This cover on top of a servo motor joins the power cable to the motor and lifts off with the cable as one plug. Datum: its centre; x across the motor, y toward the shaft's end, z up; the motor's flat top is at z −1.2.

- Motor: four M3 × 20 screws at ±18, ±18, with 0.5 mm washers and at least 3 mm of thread in the motor. A 1.5 mm gasket, 44.6 mm square, is squeezed to 1.2 mm. The motor's flat top ends at y 27.
- Plug: 16 mm across, centred at (9.5, 4.5), top at z 12.4; hung by 2.9 mm tapping screws at y −7 and 16, its ears' upper face at z 7.
- Cable: 6.5 mm sheath at y 4.5, z 13.2, leaving toward −x. A clamp bar presses it up from z 7, with the same screws at (−11, −3) and (−11, 12).
- Rubber elbow: oval neck 11.6 × 8.8 mm for a 2.2 mm wall, centred at y 3.1, z 13.2.
- IP65, 110 °C, live parts inside; 10,000 a year.

Plug, clamp and elbow all hang in one insulating shell, which is a job for injection moulding. PA6-GF30 in a V0 grade is stiff when warm and resists burning round live contacts.

The shell is 45 mm square on a 47 mm foot, with 2.2 mm walls and 1° of draft. A 1 mm rim reaches down 1.2 mm and sets the gasket's squeeze. At 14.7 mm high, it leaves 3.6 mm of each M3 screw in the motor.

Four bosses hang from the ceiling to z 7, two each for plug and clamp, so both go on from the open side.

The elbow's oval reaches z 17.5, above the deck, so a 19 mm wide hump rises to z 20 there. Behind it the roof forms a trough of 6 mm for the 6.5 mm sheath, against which the clamp bites. A slide forms the oval hole, 0.2 mm smaller than the rubber neck; being oval, it keeps the elbow from turning.

CAD program (CadQuery, mm):

```python
"""Power box."""

import math
import cadquery as cq

MOULD_DRAFT = 1
BOX_W, BOX_FOOT_W, BOX_FOOT_H, BOX_H, BOX_SCREWS = 45, 47, 4.8, 14.7, 36
BOX_CHAMFER, FOOT_MARK_W, FOOT_MARK_Z = 0.6, 1.2, 1
BOX_WALL, COLUMN_D = 2.2, 7.4
GASKET_GAP = 1.2
STOP_W = 1
CROWN_W, CROWN_H, GLAND_Z = 29, 3, 13.2
HUMP_W, HUMP_H, HUMP_R, HUMP_END = 19, 20, 5.5, -12.5
CABLE_Y = 4.5
ENTRY_Y = CABLE_Y - 1.4
ENTRY_W = 11.4
ENTRY_H = 8.6
CLAMP_X = -11
CLAMP_SCREW_Y = 7.5
TROUGH_D = 6
TROUGH_END = -5
BOSS_D, BOSS_Z, BOSS_HOLE, BOSS_HOLE_L = 6.4, 7, 2.4, 7
POWER_X = 9.5
POWER_EAR_R = 11.5
CLEAR = {3: 3.4, 4: 4.5}


def lean(depth, angle):
    return depth * math.tan(math.radians(angle))


def mirrored(x, y):
    return [(x, y), (-x, y), (-x, -y), (x, -y)]


BOX_CORNERS = mirrored(BOX_SCREWS / 2, BOX_SCREWS / 2)
CLAMP_SCREWS = [(CLAMP_X, CABLE_Y + way * CLAMP_SCREW_Y) for way in (-1, 1)]
PLUG_SCREWS = [(POWER_X, CABLE_Y + way * POWER_EAR_R) for way in (-1, 1)]


def rounded(width, height, radius):
    return cq.Sketch().rect(width, height).vertices().fillet(radius)


def box_columns():
    """The four corners that a box's screws pass through."""
    return (
        cq.Sketch()
        .push(mirrored((BOX_SCREWS + COLUMN_D) / 2, (BOX_SCREWS + COLUMN_D) / 2))
        .rect(2 * COLUMN_D, 2 * COLUMN_D)
        .reset()
        .vertices()
        .fillet(COLUMN_D / 2)
    )


def box_shell():
    columns = cq.Workplane("XY").placeSketch(box_columns()).extrude(BOX_H, taper=-MOULD_DRAFT)
    room = (
        cq.Workplane("XY")
        .rect(BOX_W - 2 * BOX_WALL, BOX_W - 2 * BOX_WALL)
        .extrude(BOX_H - BOX_WALL, taper=MOULD_DRAFT)
        .cut(columns)
        .faces(">Z")
        .edges()
        .fillet(0.8)
    )

    foot, body = [
        cq.Workplane("XY")
        .placeSketch(rounded(width, width, (width - BOX_SCREWS) / 2))
        .extrude(height, taper=MOULD_DRAFT)
        .faces(">Z")
        .edges()
        .chamfer(BOX_CHAMFER)
        for width, height in ((BOX_FOOT_W, BOX_FOOT_H), (BOX_W, BOX_H))
    ]

    # a nick in the middle of the foot, front and back
    mark_w = FOOT_MARK_W + 2 * lean(BOX_FOOT_H, MOULD_DRAFT)
    marks = (
        cq.Workplane("XY")
        .workplane(offset=FOOT_MARK_Z + BOX_FOOT_H)
        .pushPoints([(0, BOX_FOOT_W / 2), (0, -BOX_FOOT_W / 2)])
        .rect(mark_w, mark_w)
        .extrude(-BOX_FOOT_H, taper=MOULD_DRAFT)
    )

    # the rim seats on the housing, round the gasket
    rim, gasket = [
        cq.Workplane("XY")
        .placeSketch(rounded(width, width, (width - BOX_SCREWS) / 2))
        .extrude(-GASKET_GAP, taper=draft)
        for width, draft in ((BOX_FOOT_W, MOULD_DRAFT), (BOX_FOOT_W - 2 * STOP_W, -MOULD_DRAFT))
    ]

    screws = (
        cq.Workplane("XY")
        .pushPoints(BOX_CORNERS)
        .circle(CLEAR[3] / 2 - 0.1)
        .extrude(BOX_H, taper=-0.7)
    )
    return foot.union(body).cut(marks).union(rim.cut(gasket)).cut(room).cut(screws)


def crown(wall):
    """The power box's vaulted top, the hump over the cable's entry and the trough for its sheath; with a wall, the room under them."""
    radius, trough_r = (CROWN_W ** 2 / 4 + CROWN_H ** 2) / (2 * CROWN_H), TROUGH_D / 2 + BOX_WALL - wall
    springing = BOX_H - wall - 1

    trough = (
        cq.Workplane("XY", origin=(TROUGH_END - BOX_W / 2, CABLE_Y, GLAND_Z))
        .slot2D(BOX_W + 2 * trough_r, 2 * trough_r)
        .extrude(-2 * BOX_WALL * bool(wall) - 0.3, taper=-MOULD_DRAFT)
    )
    trough_top = (
        cq.Workplane("XY", origin=(0, CABLE_Y, GLAND_Z))
        .moveTo(-BOX_W, 0)
        .lineTo(-BOX_W, trough_r)
        .lineTo(TROUGH_END, trough_r)
        .tangentArcPoint((TROUGH_END + trough_r, 0), relative=False)
        .close()
        .revolve(180, (0, 0, 0), (1, 0, 0))
    )

    hump = (
        cq.Workplane("XY", origin=(HUMP_END - wall - BOX_W / 2, ENTRY_Y, springing))
        .placeSketch(rounded(BOX_W, HUMP_W - 2 * wall, HUMP_R + 1 - wall))
        .extrude(HUMP_H - wall - springing, taper=MOULD_DRAFT)
        .faces(">Z")
        .edges()
        .fillet(HUMP_R - wall)
    )

    half_w = (CROWN_W - wall / 2) / 2
    edge_z = BOX_H + CROWN_H - radius + math.sqrt((radius - wall) ** 2 - half_w ** 2)
    vault = (
        cq.Workplane("XZ")
        .moveTo(-half_w, springing)
        .lineTo(half_w, springing)
        .lineTo(half_w, edge_z)
        .threePointArc((0, BOX_H + CROWN_H - wall), (-half_w, edge_z))
        .close()
        .extrude(BOX_W, both=True)
    )

    sides = (
        cq.Workplane("XY")
        .rect(BOX_W - 2 * wall, BOX_W - 2 * wall)
        .extrude(2 * BOX_H, taper=MOULD_DRAFT)
    )
    return hump.union(trough.union(trough_top)).union(vault).intersect(sides)


GLAND_X = -BOX_W / 2 + lean(GLAND_Z, MOULD_DRAFT)


def entry_hole():
    """The oval of the power cable's entry, across x."""
    return (
        cq.Workplane("YZ", origin=(GLAND_X + BOX_WALL + 0.5, ENTRY_Y, GLAND_Z))
        .slot2D(ENTRY_W, ENTRY_H)
        .extrude(-BOX_W)
    )


shell, outside, inside, entry = box_shell(), crown(0), crown(BOX_WALL), entry_hole()

# for the clamp and the plug; they hang from the ceiling
ceiling = (
    cq.Workplane("XZ")
    .polyline([
        (-BOX_W, 0),
        (BOX_W, 0),
        (BOX_W, BOX_H - 1),
        (CROWN_W / 2, BOX_H - 1),
        (0, BOX_H + CROWN_H - 0.5),
        (-CROWN_W / 2, BOX_H - 1),
        (-BOX_W, BOX_H - 1),
    ])
    .close()
    .extrude(BOX_W, both=True)
)
bosses = (
    cq.Workplane("XY", origin=(0, 0, BOSS_Z))
    .pushPoints(CLAMP_SCREWS + PLUG_SCREWS)
    .circle(BOSS_D / 2)
    .extrude(BOX_H, taper=-MOULD_DRAFT)
    .intersect(ceiling)
)
boss_holes = (
    cq.Workplane("XY", origin=(0, 0, BOSS_Z))
    .pushPoints(CLAMP_SCREWS + PLUG_SCREWS)
    .circle(BOSS_HOLE / 2)
    .extrude(BOSS_HOLE_L, taper=0.6)
)

result = shell.union(outside).cut(inside).union(bosses).cut(boss_holes).cut(entry)
```
